We need the piece that hangs a wall clock on its screw and keeps its movement upright. Datum: the dial's centre, on its back face.

- A steel band of 98.8 mm inside radius surrounds the dial. Its rear edge, against the wall, is 31.1 mm behind the datum.
- The movement's M8 bush passes through the datum. Its case is 56 mm wide and at least 40 mm of its sides are straight. With its rubber washer it sits 0.9 mm behind your part.
- A pendulum arm swings across from 7.1 mm behind the datum; stay in front of it beside the case.
- The wall screw is 4 mm, with a head up to 8 mm.

The movement may tilt 1° at most. The screw carries 39 N: the clock's weight and a 30 N pull, both acting about 25 mm in front of the wall. Dry rooms; 20,000 a year.

One strap of DC01 steel, 1.21 mm thick and 24 mm wide, links bush, band and screw. It runs up the dial's back, turns back under the band and comes down flush with the band's rear edge.

Its flat top touches the round band along both edges, and is tack welded there. The welds matter: alone, the top would see 39 N x 25 mm on 5.9 mm³, about 165 MPa, more than soft steel can be counted on for. Tacks near the rear bend pass the load into the band early.

The keyhole has a 9 mm entry and a 4.5 mm slot, and ends 3.3 mm short of the bend.

At the foot, two cheeks stand 56.6 mm apart. With 40 mm of length, 0.6 mm of play allows 0.9° of tilt. They rise 6 mm from the dial and stop 1.1 mm short of the arm. The bush hole is 8.5 mm.

A progressive die pierces, notches and makes the four bends, with 1.2 mm inside radii. Corners are rounded by 2 mm.

The part in OpenSCAD (millimetres):

```openscad
// Hanger. A strap from the bush up the dial's back, to the rear under the band, and down to the keyhole. Its cheeks keep the movement upright.

$fn = 96;

WIDTH = 200;
DEPTH = 50;
BAND_T = 1.21;
SHEET = 0.91;
RECESS = 18;
BUSH_HOLE = 8.5;  // clears the movement's M8 bush
HANGER_W = 24;
HANGER_H = 25;
HANGER_T = BAND_T;
HANGER_CORNER = 2;
BEND_R = 1.2;
CHEEK_L = 40;  // the cheeks flank the standard 56 mm case
CHEEK_H = 6;
PLAY = 0.3;
KEY_D = 9;  // keyhole for a 4 mm wall screw
KEY_SLOT = 4.5;
KEY_DROP = 16;
KEY_RISE = 8;
CASE = 56;
HANGER_Y = RECESS + SHEET;
HANGER_TOP = sqrt(pow(WIDTH / 2 - BAND_T, 2) - pow(HANGER_W / 2, 2));
HANGER_REACH = DEPTH - HANGER_Y;
CHEEK_X = CASE / 2 + PLAY + HANGER_T;
eps = 0.01;

// block from y = 0 to l, with its two far corners rounded
module block(w, l, h, r) {
    hull() {
        translate([-w / 2, 0, -h / 2])
            cube([w, l - r, h]);
        for (x = [r - w / 2, w / 2 - r])
            translate([x, l - r, 0])
                cylinder(r = r, h = h, center = true);
    }
}

// sheet bent twice into a U that opens towards -y
module channel(w, l, h) {
    difference() {
        block(w, l, h, BEND_R + HANGER_T);
        translate([0, -eps, 0])
            block(w - 2 * HANGER_T, l - HANGER_T + eps, h + 2 * eps, BEND_R);
    }
}

// what lies between a square corner at the origin and its rounding
module corner(h) {
    linear_extrude(height = h)
        difference() {
            translate([-eps, -eps])
                square(HANGER_CORNER + eps);
            translate([HANGER_CORNER, HANGER_CORNER])
                circle(r = HANGER_CORNER);
        }
}

module keyhole() {
    translate([0, HANGER_TOP - KEY_DROP, HANGER_REACH - HANGER_T - eps]) {
        cylinder(d = KEY_D, h = HANGER_T + 2 * eps);
        hull()
            for (y = [0, KEY_RISE])
                translate([0, y, 0])
                    cylinder(d = KEY_SLOT, h = HANGER_T + 2 * eps);
    }
}

module strap() {
    difference() {
        translate([0, 0, HANGER_REACH / 2])
            rotate([0, 90, 0])
                channel(HANGER_REACH, HANGER_TOP, HANGER_W);
        translate([-HANGER_W / 2 - eps, -eps, HANGER_REACH / 2])
            cube([HANGER_W + 2 * eps, HANGER_TOP - HANGER_H + eps, HANGER_REACH]);
        // corners of the free end
        for (side = [-1, 1])
            translate([side * HANGER_W / 2, HANGER_TOP - HANGER_H, HANGER_REACH - HANGER_T - eps])
                scale([-side, 1, 1])
                    corner(HANGER_T + 2 * eps);
    }
}

module cradle() {
    difference() {
        translate([0, 0, CHEEK_H])
            rotate([-90, 0, 0])
                channel(2 * CHEEK_X, CHEEK_H, CHEEK_L);
        // upper corners of the cheeks
        for (side = [0, 1])
            mirror([0, side, 0])
                translate([-CHEEK_X - eps, CHEEK_L / 2, CHEEK_H])
                    rotate([90, 0, 90])
                        rotate(180)
                            corner(2 * CHEEK_X + 2 * eps);
    }
}

difference() {
    union() {
        strap();
        cradle();
        // inner corners where the strap leaves the cradle
        for (side = [0, 1])
            mirror([side, 0, 0])
                translate([HANGER_W / 2, CHEEK_L / 2, 0])
                    corner(HANGER_T);
    }
    translate([0, 0, -eps])
        cylinder(d = BUSH_HOLE, h = HANGER_T + 2 * eps);
    keyhole();
}
```
